Bystanders need to see from any side whether a welding robot is live. Six small lamps inside its tool end shine outward through 5 mm holes. Design the piece that spreads their light into a visible red band.

Datum is the step on which it sits, z toward the tool. The body is 82 across below the step and has a collar 78.94 across above it, 13 high. The holes are evenly spaced in the collar at z = 7. At z = 13 a flange 88 across is screwed on.

It may stand out a little, but leads mustn't catch on its lower side. It carries no load, but must shut out dust at the holes and survive wiping. One is fitted per robot, so 300 a year.

Red acrylic passes the light and colours it at once, so plain lamps would do. But clear red acrylic doesn't spread it: the ring would show six dots, 47 mm apart round the outside, and no band. So the tube is of a diffusing grade, which scatters the light within the wall. The band will still be brightest at the holes, and one lit ring must be tried before the batch is made: if dark gaps remain, the collar needs more holes and lamps, two in each gap, since one midway would cut into the thread of a flange screw. Cast acrylic tube turns cleanly, and at 300 a year turning and parting off is cheaper than a mould.

The bore is 79.06 mm, which leaves 0.06 mm all round on the collar for glue. The glue also seals the six holes. The ring is 12.8 ± 0.1 mm high, and the space between step and flange is 13 mm. A ring of the full 13 mm would have no play: if it came out a little high, or glue lay under it, the flange would sit on acrylic instead of on the collar, and the screws' pull would go through the ring. The lower height leaves 0.1 to 0.3 mm for glue and play.

Outside, it starts at 82 mm, flush with the body, and widens to 90 over the first 6 mm. A lead that slides along the arm rides up this slope instead of catching. From there to its top it is straight, so most of each hole at z = 7 faces its thickest part, 5.5 mm of acrylic. It stands 1 mm out past the flange, so the band is visible from the tool's side too.

The model, in FreeCAD:

```python
"""Light ring, of red diffusing acrylic. The step on which it sits, the brief's z = 0, lies at z = 29 here; z points toward the tool in both."""

import FreeCAD as App
import Part
from FreeCAD import Vector

SLIP = 0.06  # play for the glue: added to the ring's bore here, and as much is taken off the collar
LEAD = 0.5  # lead-in chamfer
BODY_D = 82  # the tool's body below the step
LIGHT_D, LIGHT_Z, LIGHT_TOP = 90, 29, 42
LIGHT_PLAY = 0.2  # the ring ends so far short of the flange, which lies at LIGHT_TOP; its height is held to 0.1 either way
COLLAR_D = 79


def section(points):
    """Half the section of a round piece, as (radius, z)."""
    corners = [Vector(r, 0, z) for r, z in points]
    return Part.Face(Part.makePolygon(corners + corners[:1]))


def turned(points):
    return section(points).revolve(Vector(0, 0, 0), Vector(0, 0, 1), 360)


def light_ring_section():
    r, bore, top = LIGHT_D / 2, (COLLAR_D + SLIP) / 2, LIGHT_TOP - LIGHT_PLAY
    return [(bore + LEAD, LIGHT_Z), (BODY_D / 2, LIGHT_Z), (r, LIGHT_Z + 6), (r, top), (bore, top), (bore, LIGHT_Z + LEAD)]


def make_light_ring():
    return turned(light_ring_section())


result = make_light_ring()
Part.show(result)
```
